At the front of an electric cylinder's hollow rod, this piece links the rod to the customer's rod eye or clevis and passes on 1,450 N, push and pull, and about 3 kN in an overrun. The rod is 24.97 mm outside with an M22 × 1 thread inside, 15 mm deep from its front face. With the rod drawn in, that face stands 3.5 mm ahead of the cylinder's seal retainer, and seals must later pass over this piece. The customer's side needs an M10 × 1.25 male thread, 23 mm long with its run-out, and a fitter must be able to hold the rod with a spanner while tightening it. It is washed down with the machine. Make 1,000 a year.

Everything here is round except the spanner flats, so it is turned from 303 stainless bar and the flats are milled. Tumbling then takes the edges off the flats, which helps when seals pass over them.

The body has the rod's own 24.97 mm diameter, so the retainer and seals slide over it. It is 13.5 mm long. Two flats, 21 mm apart, run along 12.5 mm of it and leave a full rim of 1 mm at the joint; a shallow third flat lies on top. All of them stay outside the seals with the rod in.

Toward the rod, an M22 × 1 plug 12 mm long, bored to 15 mm, screws in until the shoulder seats. A relief behind the thread lets it close fully. Anaerobic compound in the thread locks it against the reversing torque of the cylinder's ball screw, and keeps wash water out of the hollow rod. The M10 stud carries the 3 kN on about 61 mm², or 49 MPa, and has a 1.5 mm radius at its root against fatigue.

CAD program (CadQuery, mm):

```python
"""Rod end. Built about the face that seats on the rod's front face; the plug points to +z and the stud to -z."""

import cadquery as cq

LEAD_IN = 0.5
RELIEF_W, RELIEF_CUT = 2, 1.5  # thread relief: its width, and its depth on the diameter
ROD_D, ROD_PLAY = 25, 0.03  # f7
ROD_GROUND = ROD_D - ROD_PLAY
ROD_THREAD = 22
ROD_END_L, ROD_END_RIM, FLAT_L, FLATS_AF, TOP_FLAT = 13.5, 1, 12.5, 21, 11.6
STUD_D = 10
STUD_L = 23
STUD_BLEND = 1.5
PLUG_L, PLUG_BORE = 12, 15  # the hollow plug that screws into the rod

neck = ROD_THREAD - RELIEF_CUT
end = (
    cq.Workplane("XY")
    .circle(ROD_GROUND / 2)
    .extrude(-ROD_END_L)
    .faces("<Z")
    .edges()
    .chamfer(ROD_END_RIM)
    .faces("<Z")
    .workplane()
    .circle(STUD_D / 2)
    .extrude(STUD_L)
    .edges(cq.selectors.RadiusNthSelector(0))
    .edges(">Z")
    .fillet(STUD_BLEND)
    .faces("<Z")
    .edges()
    .chamfer(LEAD_IN)
)

plug = (
    cq.Workplane("XY")
    .circle(neck / 2)
    .extrude(RELIEF_W)
    .faces(">Z")
    .workplane()
    .circle(ROD_THREAD / 2)
    .extrude(PLUG_L - RELIEF_W)
    .faces(">Z")
    .edges()
    .chamfer(LEAD_IN)
    .faces(">Z")
    .workplane()
    .hole(PLUG_BORE)
)

# two spanner flats, and a shallow one on top
flats = (
    cq.Workplane("XY", origin=(0, 0, -ROD_END_L))
    .rect(2 * ROD_D, 2 * ROD_D)
    .moveTo(0, TOP_FLAT - ROD_D / 2)
    .rect(FLATS_AF, ROD_D)
    .extrude(FLAT_L)
)

result = end.cut(flats).union(plug)
```
